Upper front half of a patrol robot's hood, which encloses a mast and a dome camera. Outdoors, in sun and rain; 20 a year. Datum: x forward, z up from the floor, y = 0 in the middle; mm.

- Outer face, shared with its neighbours, by cubic B-spline rows (z/rear x/front x/half width/front and rear superellipse exponents): 520/-403/255/246/2.9/4.5, 700/-385/234/229/2.9/4.6, 850/-361/197/206/2.9/4.8, 980/-322/154/181/2.9/4.7, 1075/-273/95/150/2.8/4.2, 1122/-204/24/105/2.5/3.3, 1122/-152/-24/64/2/2.
- The rear half meets it at x -100.
- A trim strip covers its lower edge, z 797 to 825.
- Removable side panels end 0.8 inside the line (x, z) (108, 811), (84, 905, R600), (38, 1028, R62), (-100, 1030).
- Camera: upright seat at x 112, z 952; flange 140 across, body 100, four M4 screws on an 88 square.
- Crown: 40 opening for leads at x -88; sleeves 8 across at x -58, y ±30. The mast carries all weight on the crown; a 3 mm aluminium bracket behind the camera's seat takes its screws and carries the camera.

The part is a large curved skin that carries no load, and only twenty are needed a year. That suits ASA sheet, formed over a tool and routed: it stands sunlight and needs no injection mould. The wall is 3 mm once formed. Before the side openings are routed, the skin has about 2.5 times the area of its outline seen from ahead, so 3 mm sheet would end near 1.2 mm. Sheet of about 8 mm must go in, to leave 3 on average.

The hood leans back where the camera sits, so the camera needs its own upright floor. I sink a recess with a floor 148 across, which leaves 4 mm round the flange. Its wall opens forward by 9 degrees, so the formed sheet comes off the tool, and its rim is rounded by 4.5 mm. Formed sheet cannot follow a sharp corner between floor and wall, so that corner is rounded by 4 mm on the camera's side; this takes 3.4 of the 4 mm round the flange. It also takes 3.4 mm of the wall, which at the top is only 10.8 mm long and meets the skin at 67 degrees. A 6 mm round at the rim would take 9.1 there, so the two would overlap. The rim's 4.5 mm takes 6.9, which leaves 0.5 mm of wall between them. The floor has a 102 hole for the body and 5 mm holes for the M4 screws.

The rear edge stops at x -99.6, half of a 0.8 mm seam. The lower edge at z 811 lies at the middle of the trim strip. The side openings follow the panels' line and leave a nose and a strip over the crown. Holes of 8.2 pass the sleeves, so the screws clamp on metal and not on plastic.

The model, in CadQuery:

```python
"""Hood front."""

import math
import cadquery as cq

WALL = 3  # formed covers
SEAM = 0.8  # gap between neighbouring covers
HOOD = ((320, -404, 272, 256, 2.9, 4.3), (520, -403, 255, 246, 2.9, 4.5), (700, -385, 234, 229, 2.9, 4.6), (850, -361, 197, 206, 2.9, 4.8),
        (980, -322, 154, 181, 2.9, 4.7), (1075, -273, 95, 150, 2.8, 4.2), (1122, -204, 24, 105, 2.5, 3.3), (1122, -152, -24, 64, 2.0, 2.0))
CROWN = HOOD[-1][0]
HOOD_SEAM = -100
MAST_X = -88


def ring_point(rows, s, angle):
    """The point of a tier at s along its rows (a cubic B-spline) and at an angle round it (a superellipse)."""
    guide = [[2 * a - b for a, b in zip(*rows[:2])], *rows, [2 * b - a for a, b in zip(*rows[-2:])]]
    k = min(max(int(s), 0), len(rows) - 2)
    t = s - k
    weights = ((1 - t) ** 3, 3 * t ** 3 - 6 * t * t + 4, -3 * t ** 3 + 3 * t * t + 3 * t + 1, t ** 3)
    z, rear, front, half, n_front, n_rear = (sum(w * v for w, v in zip(weights, column)) / 6 for column in zip(*guide[k:k + 4]))
    c, d = math.cos(angle), math.sin(angle)
    n = n_front if c > 0 else n_rear
    r = (abs(c) ** n + abs(d) ** n) ** (-1 / n)
    return cq.Vector((front + rear + (front - rear) * r * c) / 2, half * r * d, z)


def normal_at(rows, s, angle, nudge=1e-3):
    along = ring_point(rows, s, angle + nudge) - ring_point(rows, s, angle - nudge)
    return along.cross(ring_point(rows, s + nudge, angle) - ring_point(rows, s - nudge, angle)).normalized()


def skin(rows, out=0):
    """A tier as one smooth solid, grown by out along its normals (shrunk, if that is negative)."""
    rings, steps, count = [], 6 * (len(rows) - 1), 48
    for i in range(steps + 1):
        s, points = i / 6, []
        for k in range(count):
            angle = math.pi + 2 * math.pi * k / count
            normal = normal_at(rows, s, angle)
            if i == 0:
                normal = cq.Vector(normal.x, normal.y, 0) * (1 / (1 - normal.z ** 2))
            points.append(ring_point(rows, s, angle) + (cq.Vector(0, 0, 1) if i == steps else normal) * out)
        rings.append(cq.Wire.assembleEdges([cq.Edge.makeSpline(points, periodic=True, parameters=list(range(count + 1)))]))
    return cq.Solid.makeLoft(rings)


def outline(corners):
    """A closed outline, seen from the right side, through corners (u, v, radius); the first one is sharp."""
    points = [cq.Vector(u, v, 0) for u, v, _ in corners]
    path = cq.Workplane("XZ").moveTo(points[0].x, points[0].y)
    for k in range(1, len(corners)):
        at, radius = points[k], corners[k][2]
        a, b = (at - points[k - 1]).normalized(), (points[(k + 1) % len(points)] - at).normalized()
        reach = radius * math.tan(a.getAngle(b) / 2)
        start, end = at - a * reach, at + b * reach
        path = path.lineTo(start.x, start.y)
        if radius:
            path = path.tangentArcPoint((end.x, end.y), relative=False)
    return path.close()


FAR = 600  # reaches through any cover

HOOD_EDGE = 811
PANEL_EDGE = [(108, HOOD_EDGE, 0), (84, 905, 600), (38, 1028, 62), (-196, 1031, 105), (-262, 785, 22), (-201, 729, 0)]
PANEL_WAY = [(116, HOOD_EDGE - 31.3, 0), *PANEL_EDGE[1:]]  # what the front half gives up for a side panel
CAMERA_X, CAMERA_Z = 112, 952  # floor and centre of the camera's recess
CAMERA_RECESS, CAMERA_CONE, CAMERA_HOLE = 148, 9, 102
CAMERA_SCREWS = 88
CROWN_SCREWS, CROWN_BORE = [(30, -30), (30, 30)], 40  # screws from the mast's axis
CROWN_HOLE = 8.2


def crease(edge):
    """Whether an edge is the curved one where the recess meets the skin."""
    center = edge.Center()
    return edge.geomType() not in ("CIRCLE", "LINE") and center.x > CAMERA_X and abs(center.z - CAMERA_Z) < 100


def hood_body(out=0):
    """The hood as a solid, with the camera's recess."""
    depth, radius = 120, CAMERA_RECESS / 2 - out * math.tan(math.radians(45 - CAMERA_CONE / 2))
    floor = cq.Plane.named("YZ", (CAMERA_X + out, 0, CAMERA_Z))
    recess = cq.Solid.makeCone(radius, radius + depth * math.tan(math.radians(CAMERA_CONE)), depth).moved(floor.location)
    return (
        cq.Workplane(obj=skin(HOOD, out))
        .cut(cq.Workplane(obj=recess))
        .edges("%CIRCLE").fillet(4 - out)  # round the floor, where formed sheet can't follow a sharp corner
        .edges().filter(crease).fillet(4.5 + out)  # the rim; at the top both rounds just fit on the wall
    )


camera = cq.Workplane("YZ", origin=(CAMERA_X, 0, CAMERA_Z))
crown = cq.Workplane("XY", origin=(MAST_X, 0, CROWN))

hood = (
    cq.Workplane("XY", origin=(HOOD_SEAM + SEAM / 2, 0, HOOD_EDGE))
    .box(FAR, FAR, FAR, centered=(False, True, False))
    .cut(outline(PANEL_WAY).extrude(FAR, both=True))
    .copyWorkplane(camera).pushPoints([(0, 0)]).hole(CAMERA_HOLE, 10)
    .copyWorkplane(camera).rarray(CAMERA_SCREWS, CAMERA_SCREWS, 2, 2).hole(5, 10)
    .copyWorkplane(crown).pushPoints([(0, 0)]).hole(CROWN_BORE, 10)
    .copyWorkplane(crown).pushPoints(CROWN_SCREWS).hole(CROWN_HOLE, 10)
    .intersect(hood_body())
    .cut(hood_body(-WALL))
)

result = hood
```
